Every arm and leg drive in our robot has a round circuit board on its back, and this piece covers and holds it. There are 20 in a robot, 20,000 a year.

Take the drive's back face as z = 0, with its axis as centre. The board lies on it, 34 across and 1.2 thick, over a soft heat pad that needs steady pressure. Two M2 threads in the drive lie 13.5 either side of the axis, and the board has holes there. A socket stands on the board at right angles to them: 12 wide, from 10 to 18 out, 4.5 high. Its plug comes in from outside. Components need 3 mm over the board.

Some drives stand in a pocket 37.4 across and 6.5 deep. Indoor use; the drive gets warm.

At 20,000 a year a moulded PC-ABS cap is the cheap answer, and a two-plate mould makes it. It is 37 across with a 1.2 wall, so it goes over the board and still enters the 37.4 pocket.

Two posts inside come down onto the board, round the screw holes. The M2 screws therefore clamp lid, board and heat pad together, and no separate board screws are needed. Their heads are countersunk, which keeps the top at 6.0 in a 6.5 pocket. The roof leaves 3.6 over the board.

The rim stops 0.5 short of the drive's back. The posts then always seat first, and the gate's scar has room. Over the socket the lid is open at side and top: a roof there would have only 0.3 left for its thickness. That notch leans 3 degrees so that the mould can shut in it without a slide.

CAD program (build123d, mm):

```python
"""Module lid."""

import math
from functools import cache
from build123d import *

CLEAR = {2: 2.4, 2.5: 2.9, 3: 3.4, 4: 4.5, 5: 5.5}
SUNK_HEAD = 2.24  # ISO 10642 head, in diameters
BOARD_T = 1.2
BOARD_SCREWS = 27
LID_D, LID_H, LID_WALL, LID_GAP = 37, 6, 1.2, 0.5
SOCKET_W = 12
SOCKET_FROM = 10
CORE_DRAFT = 1.0
SHUT_OFF = 3
PIN_DRAFT = 0.7
CUT = Mode.SUBTRACT
X, Y, Z = (1, 0, 0), (0, 1, 0), (0, 0, 1)


def along(at, way, x_dir=None):
    """The plane at a point whose normal is way."""
    return Plane(at, x_dir=x_dir or (Y if abs(way[0]) > 0.9 else X), z_dir=way)


def ring_of(pcd, count=4, start=45):
    """Points on a pitch circle."""
    return [(pcd / 2 * math.cos(a), pcd / 2 * math.sin(a)) for a in (math.radians(start + 360 * k / count) for k in range(count))]


def turned(profile, plane=Plane.XY):
    """The solid of a closed (radius, height) profile about the plane's normal."""
    rim = Wire.make_polygon([(r, 0, z) for r, z in profile])
    return Solid.revolve(Face(rim), 360, Axis.Z).moved(plane.location)


def rod(d, a, b, plane=Plane.XY, draft=0.0):
    """A round from a to b along the plane's normal, d across at a; with draft it narrows toward b."""
    return turned([(0, a), (d / 2, a), (d / 2 - abs(b - a) * math.tan(math.radians(draft)), b), (0, b)], plane)


def sunk(m, depth):
    """A clearance hole with the countersink of ISO 10642."""
    head, r = SUNK_HEAD * m / 2, CLEAR[m] / 2
    return turned([(0, 0), (head, 0), (r, r - head), (r, -depth), (0, -depth)])


def drill(tool, plane, points):
    """Cuts the tool from the piece in hand at these points of a plane, whose normal points out of the metal."""
    add([tool.moved(plane.location * Pos(*p)) for p in points], mode=CUT)


def post(d, plane, length):
    """A moulded boss or core: d across on the plane, growing with draft along its normal."""
    return rod(d, 0, length, plane, -CORE_DRAFT)


def wedge(width, height, length, plane, draft=3):
    """A drafted core for a notch or window, centred on the plane and narrowing along its normal."""
    less = 2 * length * math.tan(math.radians(draft))
    return Solid.make_loft([Wire.make_rect(width, height, plane), Wire.make_rect(width - less, height - less, plane.offset(length))], True)


def level(z, way=1):
    return along((0, 0, z), (0, 0, way))


@cache
def lid_skin():
    """z = 0 is its rim, which stands 0.5 clear of the drive's back and leaves room for the gate's scar."""
    with BuildPart() as skin:
        add(rod(LID_D, 0, LID_H - LID_GAP, draft=CORE_DRAFT))
        fillet(skin.edges().sort_by(Axis.Z)[-1], 0.8)
        drill(sunk(2, 0.5 * (SUNK_HEAD * 2 - CLEAR[2]) + 0.01), level(LID_H - LID_GAP), ring_of(BOARD_SCREWS, 2, 0))
    return skin.part


@cache
def lid_room():
    with BuildPart() as room:
        add(rod(LID_D - 2 * LID_WALL, -1, LID_H - LID_GAP - LID_WALL, draft=PIN_DRAFT))
        add([post(4.6, along((*p, BOARD_T - LID_GAP), Z), LID_H) for p in ring_of(BOARD_SCREWS, 2, 0)], mode=CUT)
        add([rod(CLEAR[2], 0, LID_H, along((*p, 0), Z)) for p in ring_of(BOARD_SCREWS, 2, 0)])
        add(wedge(SOCKET_W + 1.6, 14.2, LID_H + 2, along((0, SOCKET_FROM + 6.3, -1), Z), SHUT_OFF))
    return room.part


skin = lid_skin()
room = lid_room()

with BuildPart() as piece:
    add(skin)
    add(room, mode=CUT)

result = piece.part
```
